This body of a two-jaw air gripper contains the cylinder at 6 bar, guides the jaws and bolts to a bracket; we need 4,000 a year, for dry rooms. From the middle of its underside, x along the jaws and z up, it takes two jaws back to back, 17.51 mm wide and 13.2 high, with side grooves 4.6 high at z 6.7 and floors 11.7 apart; a piston for a 20 mm bore at z 25.2, whose 11.4 x 6 mm driver reaches the jaws and runs from x 4 to −5.8; a 3 mm pinion axle at x −14.5; and 20.7 mm end plugs held by 2.5 mm pins at x ±29.5. The top takes four M4 screws on 38 x 18 mm and two 3 mm dowels, the sides take M4 screws from the front or M5 from behind, 19 mm apart, and 4 mm round sensors, M5 air fittings go in top or front, all within 72 x 32 x 50 mm.

Guide, bore and sensor grooves all run the same way, so one extruded section in 6063-T6 carries them, and 4,000 a year pays for the die. A die holds only a tenth or two of a millimetre, too coarse for the jaws' 17.6 − 17.51 = 0.09 mm of play and for the seals, so the bar is extruded with a smaller bore and with stock in the guide. It is sawn and machined to 64 mm long, the guide's faces are machined to ±0.012 mm before coating and the bore to 20 H8, and the body is hard anodised for wear.

The section is 28.5 x 43.2 mm. The guide is 17.6 mm wide, with 4.5 mm ribs for the jaws' grooves. The bore leaves 1.8 mm of floor above the guide and 0.8 mm beside the sensor grooves, where 6 bar gives only 0.6 × 10 / 0.8 = 7.5 MPa.

Each end of the bore opens to 20.8 mm over 3.7 mm, so that seals pass the cross pin's holes without being cut, and a 20° ramp leads them in. The window for the driver is 11.7 mm wide, which keeps the piston from turning. The M5 holes at the rear have a 4.2 mm core right through, so M4 screws can also pass from the front, with their heads in 4.7 mm notches. A 1 mm orifice between inlets and cylinder sets the speed.

The part in CadQuery (millimetres):

```python
"""Housing. Extruded body: cylinder, jaw guide and sensor slots. The origin is the middle of its underside."""

import math
import cadquery as cq

STROKE = 8
OVERTRAVEL = 1.8  # room for all that moves while the buffer gives
LEAD_IN = 0.3  # chamfer at the mouths of fits
TAP_DRILL = {3: 2.5, 4: 3.3, 5: 4.2}
DRILL_POINT, FLAT = 140, 180
BODY_L, BODY_T, BODY_H = 64, 28.5, 43.2
BODY_R = 4
GUIDE_W, GUIDE_H = 17.6, 13.4
RIB_Z, RIB_H, RIB_GAP = 6.7, 4.5, 11.9
SLOT_Z, SLOT_D, SLOT_MOUTH, SLOT_Y = 20.7, 4.2, 3.2, 12.1  # C-slot for 4 mm round magnetic field sensors
RECESS_Z, RECESS_H, RECESS_DEPTH = 11.8, 8.5, 0.2
BORE_D, BORE_Z = 20, 25.2
MOUTH_D, MOUTH_L = 20.8, 3.7  # at each end; the seals pass the cross pin's holes here without squeeze
BORE_LEAD = 20  # angle of the ramp from mouth to bore: ISO 3601-2 lead-in, and the closure's shoulder
CORE_D, PEG_HOLE, TOP_CORE, RIB_CORE = 3.2, (10.4, 15.9), (11.2, 31.4), (10.9, RIB_Z)  # extruded holes at y, z
MOUNT_PITCH, MOUNT_Z, NOTCH_W, NOTCH_DEPTH = 19, 38.9, 9, 4.7  # ISO 4762 M4 from the front
MOUNT_THREAD = 10  # M5 from the rear
BASE_HOLES, BASE_THREAD, BASE_DRILL = (38, 18), 6.5, 8  # four M4
DOWEL_D = 3
DOWEL_IN = 5
DOWEL_DRILL = 5.6
BASE_DOWELS = (16.5, -19.5)  # clear of the base inlet's fitting; the base fits its bracket one way only
REAR_DOWELS = 50
PRESS_HOLE, DOWEL_PILOT = 2.98, 2.8  # reamed for the axle; all pin holes are drilled before
DOWEL_HOLE = DOWEL_IN - LEAD_IN + (DOWEL_D - DOWEL_PILOT) / 2  # the pin's chamfer seats where the reamer ends
PORT_X, PORT_Z = 27.2, 37.4
PORT_THREAD, PORT_DRILL = 5.4, 6.7  # M5 pneumatic port for ISO 16030 studs, which are 4 long
BASE_PORT_X = 24.5  # second M5 port
PASSAGE_X, PASSAGE_D = 26.2, 2
ORIFICE_X, ORIFICE_D = 23.9, 1  # sets the speed: it opens within 60 ms, and meets the buffer at 1.6 m/s with fingers of 0.1 kg
PIN_X, PIN_D = 29.5, 2.5
WINDOW_W, WINDOW_R, WINDOW_TOP, WINDOW_SPARE = 11.7, 2.2, 17.2, 0.5  # the drive block runs in it, and keeps the piston from turning
BLOCK_W = 6
CARRIER_X = STROKE / 2
PINION_X = -14.5
WINDOW_L, WINDOW_X = BLOCK_W + STROKE + OVERTRAVEL + 2 * WINDOW_SPARE, CARRIER_X - (STROKE + OVERTRAVEL) / 2


def tan(degrees):
    return math.tan(math.radians(degrees))


def point_length(d, point=DRILL_POINT):
    """The length of a drill's point."""
    return d / 2 / tan(point / 2)


def drilled(*steps, point=DRILL_POINT):
    """A stepped hole that runs from z = 0 down: (diameter, depth) for each step."""
    outline, top = [(0, 0)], 0
    for d, depth in steps:
        outline += [(d / 2, -top), (d / 2, -depth)]
        top = depth
    outline.append((0, -top - point_length(steps[-1][0], point)))
    return cq.Workplane("XZ").polyline(outline).close().revolve(360, (0, 0, 0), (0, 1, 0))


def countersink(d):
    """The lead-in at the mouth of a hole that runs from z = 0 down."""
    return cq.Workplane(obj=cq.Solid.makeCone(d / 2, d / 2 + LEAD_IN, LEAD_IN, cq.Vector(0, 0, -LEAD_IN)))


def placed(hole, points):
    """The hole at each of the workplane's points."""
    return points.eachpoint(lambda loc: hole.val().moved(loc), True)


def guide_opening():
    """The I-shaped opening in which the two jaws run, open below."""
    rib_y = (RIB_GAP + GUIDE_W) / 2
    ribs = cq.Workplane("YZ").pushPoints([(rib_y, RIB_Z), (-rib_y, RIB_Z)]).rect(GUIDE_W, RIB_H).extrude(BODY_L, both=True)
    return (
        cq.Workplane("YZ")
        .center(0, GUIDE_H - (GUIDE_H + 2) / 2)
        .rect(GUIDE_W, GUIDE_H + 2)
        .extrude(BODY_L, both=True)
        .cut(ribs)
    )


def extruded_body():
    """The housing's section in y and z, over its whole length."""
    section = cq.Workplane("YZ")
    sides = (1, -1)
    cores = [(side * y, z) for side in sides for y, z in (PEG_HOLE, TOP_CORE, RIB_CORE)]
    return (
        cq.Workplane("XY")
        .box(BODY_L, BODY_T, BODY_H, centered=(True, True, False))
        .edges("|X and <Z")
        .fillet(BODY_R)
        .cut(guide_opening())
        .copyWorkplane(section)
        .pushPoints([(0, BORE_Z)])
        .circle(BORE_D / 2)
        .extrude(BODY_L, both=True, combine="cut")
        .copyWorkplane(section)
        .pushPoints([(side * SLOT_Y, SLOT_Z) for side in sides])
        .circle(SLOT_D / 2)
        .extrude(BODY_L, both=True, combine="cut")
        .copyWorkplane(section)
        .pushPoints([(side * BODY_T / 2, SLOT_Z) for side in sides])
        .rect(BODY_T - 2 * SLOT_Y, SLOT_MOUTH)
        .extrude(BODY_L, both=True, combine="cut")
        .copyWorkplane(section)
        .pushPoints([(side * BODY_T / 2, RECESS_Z) for side in sides])
        .rect(2 * RECESS_DEPTH, RECESS_H)
        .extrude(BODY_L, both=True, combine="cut")
        .copyWorkplane(section)
        .pushPoints(cores)
        .circle(CORE_D / 2)
        .extrude(BODY_L, both=True, combine="cut")
    )


base = cq.Workplane("XY", origin=(0, 0, BODY_H))
front = cq.Workplane("XZ", origin=(0, -BODY_T / 2, 0))
rear = cq.Workplane(cq.Plane((0, BODY_T / 2, 0), (-1, 0, 0), (0, 1, 0)))

housing = extruded_body()

# mouths and ramps of the bore
mouth = drilled((MOUTH_D, MOUTH_L), point=2 * BORE_LEAD)
for side in (1, -1):
    end = cq.Workplane(cq.Plane((side * BODY_L / 2, 0, BORE_Z), (0, 1, 0), (side, 0, 0)))
    housing = housing.cut(placed(mouth, end.pushPoints([(0, 0)])))

# notches for the heads of the mounting screws
notches = (
    front.pushPoints([(side * MOUNT_PITCH / 2, MOUNT_Z + NOTCH_W / 2) for side in (1, -1)])
    .slot2D(2 * NOTCH_W, NOTCH_W, 90)
    .extrude(-NOTCH_DEPTH)
)
housing = housing.cut(notches)

# the drive block's window
window = (
    cq.Workplane("XY", origin=(WINDOW_X, 0, GUIDE_H))
    .box(WINDOW_L, WINDOW_W, WINDOW_TOP - GUIDE_H, centered=(True, True, False))
    .edges("|Z")
    .fillet(WINDOW_R)
)
housing = housing.cut(window)

mount_hole = drilled((5, MOUNT_THREAD), (TAP_DRILL[5], BODY_T))
dowel_hole = drilled((DOWEL_D, DOWEL_HOLE), (DOWEL_PILOT, DOWEL_DRILL)).union(countersink(DOWEL_D))
housing = (
    housing
    .cut(placed(mount_hole, rear.pushPoints([(MOUNT_PITCH / 2, MOUNT_Z), (-MOUNT_PITCH / 2, MOUNT_Z)])))
    .cut(placed(dowel_hole, rear.pushPoints([(REAR_DOWELS / 2, MOUNT_Z), (-REAR_DOWELS / 2, MOUNT_Z)])))
)

port = drilled((5, PORT_THREAD), (TAP_DRILL[5], PORT_DRILL), point=FLAT)
passage = drilled((PASSAGE_D, BODY_T / 2))
pin_hole = drilled((PIN_D, BODY_T))
housing = (
    housing
    .cut(placed(port, front.pushPoints([(PORT_X, PORT_Z)])))
    .cut(placed(passage, front.pushPoints([(PASSAGE_X, PORT_Z)])))
    .cut(placed(pin_hole, front.pushPoints([(PIN_X, BORE_Z), (-PIN_X, BORE_Z)])))
)

base_hole = drilled((4, BASE_THREAD), (TAP_DRILL[4], BASE_DRILL)).union(countersink(4))
base_port = drilled((5, PORT_THREAD), (TAP_DRILL[5], BODY_H - PORT_Z + PASSAGE_D / 2), point=FLAT)
orifice = drilled((ORIFICE_D, BODY_H - BORE_Z))
axle_hole = drilled((PRESS_HOLE, BODY_H - GUIDE_H)).union(countersink(PRESS_HOLE))
housing = (
    housing
    .cut(placed(base_hole, base.rarray(*BASE_HOLES, 2, 2)))
    .cut(placed(dowel_hole, base.pushPoints([(x, 0) for x in BASE_DOWELS])))
    .cut(placed(base_port, base.pushPoints([(BASE_PORT_X, 0)])))
    .cut(placed(orifice, base.pushPoints([(ORIFICE_X, 0)])))
    .cut(placed(axle_hole, base.pushPoints([(PINION_X, 0)])))
)

result = housing
```
